This part hangs at the end of a pH meter's jointed arm and carries the electrode upright, with room for a second like probe beside it.

Datum: the lower wrist pin, at mid-width; x right, y back, z up.
- Wrist: two 3 mm pins, 40 mm long and knurled at one end, at z = 0 and 17. A bar 19 mm wide turns on each, up to 35° either way, its end reaching 5.4 mm ahead of the pin. The pins must stay fixed in this part.
- Probes: upright axes at x = ±9.5, y = -22.5. The shaft is 12 mm thick and 120 mm long. The head above it is 16 mm across, its underside at z = 1.5. A nose on the head's front is 5.6 mm wide at the underside and 11.6 mm wide 4 mm higher.

The user pushes a probe in from above with up to 14 N, often askew, and holds this part in the other hand. It must then sit firmly and stay within 3° of upright. Once it is in, up to 3 N presses down on it. KCl solution, water and 70% ethanol drip on the part. Annual quantity 3,000.

Each seat must spring over a 16 mm head whenever a probe is fitted, so I mould the holder in polypropylene, which flexes repeatedly without cracking and resists salt solution and ethanol.

A seat is a C with a 16.2 mm bore and a 13 mm mouth in front for the head's nose. Four ribs carry the head's underside. Below it they guide the shaft over 16 mm, in a hole that narrows from 12.55 to 12.2 mm and so keeps it upright. Three of them run on upward as beads on a 15.7 mm circle: two on the inner side, one on the outer jaw. The head pushes that jaw open, and its spring holds the probe. Funnels at the top of bore and mouth turn a crooked head into line.

Behind the seats a block 39 mm high has a 19.6 mm slot for the bars. The pins go in from the right, knurl last, and are pressed flush, so that the knurl grips in the block's right outer wall. With 3 N acting 22.5 mm ahead, they see a couple of 3 x 22.5 / 17 = 4 N, besides the 3 N itself. Pockets from below thin the block's sides to 2.5 mm walls.

The model, in CadQuery:

```python
"""Holder. Its origin is at the sole, midway between the probes' axes: 22.5 mm ahead of the lower wrist pin and 14.5 mm below it."""

import math

import cadquery as cq

WALL, DRAFT, PLAY = 2.5, 0.6, 0.2
PIVOTS = 17
FORK = 19.6
PIN_D = 3
HOLDER_W, HOLDER_H, HOLDER_FRONT, HOLDER_BLOCK, HOLDER_WALL, HOLDER_REAR, DECK_H, COVE_R = 43, 39, -7.5, 10, 14, 28.5, 22, 2.5
SEAT_X, SEAT_D, SEAT_MOUTH, JAW_R, JAW_TIP, FUNNEL, FUNNEL_H = 9.5, 16.2, 13, 10.9, 19.6, 1.4, 2.2
WRIST_Y, WRIST_Z = 22.5, 14.5
LEDGE_Z, GUIDE_D, GUIDE_T, GUIDE_Y = 16, 12.55, 1.2, 2.6  # four ribs carry the head and guide the shaft: electrode 12 hole, 12.2 at the sole
BEAD_R = 7.83  # three of them run on as beads, between which the head springs the outer jaw open by 0.25


def soften(face, corners):
    """Fillet a face at those corners that have a radius."""
    for x, y, radius in (corner for corner in corners if len(corner) == 3):
        face = face.reset().vertices(cq.NearestToPointSelector((x, y, 0))).fillet(radius)
    return face.reset()


def rounded(corners):
    """A face through corners (x, y) or (x, y, radius)."""
    points = [corner[:2] for corner in corners]
    return soften(cq.Sketch().polygon([*points, points[0]]), corners)


def both_sides(corners):
    """The right half of an outline, and its mirror image."""
    return [*corners, *[(-x, *rest) for x, *rest in reversed(corners) if x]]


def drafted(plan, amount, angle=DRAFT, level=0):
    """A level sketch, extruded up or down; its walls lean in by the angle as they rise."""
    taper = angle if amount > 0 else -angle
    return cq.Workplane("XY", origin=(0, 0, level)).placeSketch(plan).extrude(amount, taper=taper)


def cone(bottom, top, low, high):
    """An upright cone between two levels."""
    return cq.Workplane(obj=cq.Solid.makeCone(bottom, top, high - low, cq.Vector(0, 0, low)))


def four(pitch):
    return [(x * pitch[0] / 2, y * pitch[1] / 2) for y in (-1, 1) for x in (-1, 1)]


def seat():
    """The right seat's room: open to the front, with a groove down its back and a funnel that turns the head's nose into the mouth."""
    mouth, guides = SEAT_MOUTH / 2, four((SEAT_MOUTH, 2 * GUIDE_Y))
    lean = math.tan(math.radians(DRAFT))
    opening = rounded(both_sides([(mouth + 1.5, HOLDER_FRONT - 1), (mouth, HOLDER_FRONT + 1, 2), (mouth, 0)]))

    # the groove, drawn at deck level
    corner = 1.5 + math.sqrt(2) * (DECK_H - LEDGE_Z) * lean
    room = (
        cq.Workplane("XY", origin=(0, SEAT_D / 2 - 1, DECK_H))
        .polygon(4, 2 * corner)
        .extrude(-DECK_H, taper=DRAFT)
    )
    for ribs, clear, height in ((guides[:3], BEAD_R, DECK_H - LEDGE_Z), (guides, GUIDE_D / 2, -LEDGE_Z)):
        low, high = min(height, 0), max(height, 0)
        bore, core = (
            cone(radius + low * lean, radius + high * lean, LEDGE_Z + low, LEDGE_Z + high)
            for radius in (SEAT_D / 2, clear)
        )
        plan = cq.Sketch().push(ribs).rect(mouth, GUIDE_T).reset()
        room = room.union(
            bore.union(drafted(opening, height, -DRAFT, LEDGE_Z))
            .cut(drafted(plan, height, DRAFT, LEDGE_Z))
            .union(core)
        )
    funnel = (
        cq.Workplane("XZ")
        .polyline(both_sides([(mouth, DECK_H - FUNNEL_H), (mouth + FUNNEL, DECK_H)]))
        .close()
        .extrude(-HOLDER_FRONT)
    )
    return (
        room.union(cone(BEAD_R - 2 * PLAY, SEAT_D / 2 + 0.9, DECK_H - FUNNEL_H, DECK_H))
        .union(cone(GUIDE_D / 2 - PLAY, GUIDE_D / 2 + 0.5, LEDGE_Z - FUNNEL_H, LEDGE_Z))
        .union(funnel)
    )


half, slot_front = HOLDER_W / 2, HOLDER_WALL + WALL

# two round clips in front of the block
jaw_y = -math.sqrt(JAW_R**2 - (JAW_TIP - SEAT_X) ** 2)
neck_x = SEAT_X + math.sqrt(JAW_R**2 - HOLDER_BLOCK**2)
outline = (
    cq.Workplane("XY")
    .moveTo(JAW_TIP, HOLDER_FRONT)
    .lineTo(JAW_TIP, jaw_y)
    .threePointArc((SEAT_X + JAW_R, 0), (neck_x, HOLDER_BLOCK))
    .lineTo(half, HOLDER_BLOCK)
    .lineTo(half, HOLDER_REAR)
    .lineTo(-half, HOLDER_REAR)
    .lineTo(-half, HOLDER_BLOCK)
    .lineTo(-neck_x, HOLDER_BLOCK)
    .threePointArc((-SEAT_X - JAW_R, 0), (-JAW_TIP, jaw_y))
    .lineTo(-JAW_TIP, HOLDER_FRONT)
    .close()
)
deck = soften(
    cq.Sketch().face(outline.val()),
    both_sides([
        (JAW_TIP, HOLDER_FRONT, 1.2),
        (JAW_TIP, jaw_y, 4),
        (neck_x, HOLDER_BLOCK, 0.9),
        (half, HOLDER_BLOCK, 1.2),
        (half, HOLDER_REAR, 2.5),
    ]),
)
holder = drafted(deck, DECK_H).faces(">Z").edges().fillet(0.7)

block = drafted(rounded(both_sides([(half, HOLDER_BLOCK + 1.2), (half, HOLDER_REAR, 2.5)])), HOLDER_H)
block = block.faces(">Z").edges().fillet(1)
# a round shoulder, and a cove down to the deck
shoulder = rounded([(0, DECK_H), (HOLDER_WALL, DECK_H, COVE_R), (HOLDER_WALL + PLAY, HOLDER_H, 4), (HOLDER_REAR, HOLDER_H), (0, 2 * HOLDER_H)])
block = block.cut(cq.Workplane("YZ").placeSketch(shoulder).extrude(half, both=True))
holder = holder.union(block)

right = seat().translate((SEAT_X, 0, 0))
holder = holder.cut(right).cut(right.mirror("YZ"))

fork = rounded(both_sides([(FORK / 2, slot_front, 0.5), (FORK / 2, HOLDER_REAR + 1)]))
holder = holder.cut(drafted(fork, HOLDER_H, -DRAFT))

# cored from below
front, rear = HOLDER_BLOCK + 1.8, slot_front - 1.8
pocket = rounded(both_sides([(0, HOLDER_WALL / 2, 1.5), (SEAT_X / 2, front, 4), (half - WALL, front, 0.8), (half - WALL, rear, 0.8)]))
holder = holder.cut(drafted(pocket, DECK_H - 2))

core_x, core_y = (half + FORK / 2) / 2, (slot_front + HOLDER_REAR - WALL) / 2
cores = (
    cq.Sketch()
    .push([(-core_x, core_y), (core_x, core_y)])
    .rect(half - FORK / 2 - 2 * WALL, HOLDER_REAR - WALL - slot_front)
    .reset()
    .vertices()
    .fillet(1.2)
    .reset()
)
holder = holder.cut(drafted(cores, HOLDER_H - WALL))

pins = (
    cq.Workplane("YZ")
    .pushPoints([(WRIST_Y, WRIST_Z + z) for z in (0, PIVOTS)])
    .circle(PIN_D / 2)
    .extrude(HOLDER_W, both=True)
)
result = holder.cut(pins)
```
